A bundle of cables, 34 across, enters a robot's base from the rear and turns up its slewing axis. Something has to hold it upright on that axis, low in the hollow base.

Measure x forward and y to the robot's left from the axis, and depth down from a machined pad under the roof. The pad is 50 across, centred at (1.5, 102), with two M5 threads at x = -11 and 4, y = 102. The clip that grips the cables needs a flat face at x = 20, looking toward the axis, and an M5 thread in it at y = 26, depth 131.5.

Bolt heads ring the axis out to a radius of 80, and hang 11 below the pad. The cables twist 170° each way; allow for a fitter's pull of 100 N at the clip. The base is closed but not dry. 1,500 a year.

The only pad lies outside the ring of bolt heads, and the clip lies near the axis and far below. One folded plate spans that: a foot of 34 x 30 on the pad, and a leaf that hangs from its edge and slants in toward the axis.

The fold puts the leaf's inner face at x = 20, where the clip wants it. The leaf turns inward only once it is below the bolt heads. Its slanting part is about 40 wide.

The fitter's 100 N bends the leaf hardest at the fold, where it is 30 wide: 100 × 131 / (30 × 5² / 6) = 105 MPa. The cables lie 102 to the side of the fold's middle, so the same pull also twists the leaf: 100 × 102 / (0.3 × 30 × 5²) = 45 MPa of shear. Together that is √(105² + 3 × 45²) = 131 MPa, and S235 in 5 mm bears 1.8 times that. The same 5 mm gives the clip's M5 enough thread without a nut.

It is laser-cut, folded once with an inner radius of 5, tapped, and zinc-plated against damp. Two holes of 5.5 take the foot's screws.

The model, in CadQuery:

```python
"""Harness tongue.

The foot lies against the pad on z = 0, and z is the depth below it. x is forward; y runs to the robot's right, against the brief's.
Screws and clip are first placed in the base's own frame, with y to the left and z up from its sole.
"""

from math import radians, sin
import cadquery as cq

CLEARANCE = {5: 5.5}
CLIP_BAND = 3
BASE_ROOF = 222
TRUNK = 34
BASE_TONGUE = cq.Plane(origin=(0, 0, BASE_ROOF + 1.5), xDir=(1, 0, 0), normal=(0, 0, -1))
TONGUE_SCREWS = [(x, -102) for x in (-11, 4)]
BASE_CLIP = BASE_TONGUE.toLocalCoords(cq.Vector(TRUNK / 2 + CLIP_BAND, TRUNK / 2 + 9, 92))

thick = 5
low, high = -117, -87  # the foot's sides in y
bend = 15  # the bend starts at this x
outer = 2 * thick  # inner radius one thickness
diagonal = sin(radians(45))

# Foot and bend
tongue = (
    cq.Workplane("XZ", origin=(0, high, 0))
    .moveTo(-19, 0)
    .lineTo(bend, 0)
    .threePointArc((bend + outer * diagonal, outer - outer * diagonal), (bend + outer, outer))
    .lineTo(bend + thick, outer)
    .threePointArc((bend + thick * diagonal, outer - thick * diagonal), (bend, thick))
    .lineTo(-19, thick)
    .close()
    .extrude(high - low)
    .edges("|Z and <X")
    .fillet(4)
)

# Flange: corners along the bend and up from its end, with their radii
corners = [(0, 0, 0), (30, 0, 0), (30, 14, 6), (103, 108, 6), (103, 134, 4), (72, 134, 6), (0, 40, 20)]
flange = (
    cq.Workplane("YZ", origin=(bend + thick, low, outer))
    .polyline([(along, up) for along, up, _ in corners])
    .close()
    .extrude(thick)
)
for along, up, radius in corners:
    if radius:
        middle = (bend + 1.5 * thick, low + along, outer + up)
        flange = flange.edges(cq.selectors.NearestToPointSelector(middle)).fillet(radius)
tongue = tongue.union(flange)

# Screw holes in the foot
tongue = tongue.cut(
    cq.Workplane("XY").pushPoints(TONGUE_SCREWS).circle(CLEARANCE[5] / 2).extrude(thick)
)

# Tapped hole for the clip, through the flange
tongue = tongue.cut(
    cq.Workplane("YZ", origin=BASE_CLIP.toTuple()).circle(5 / 2).extrude(thick)
)

result = tongue
```
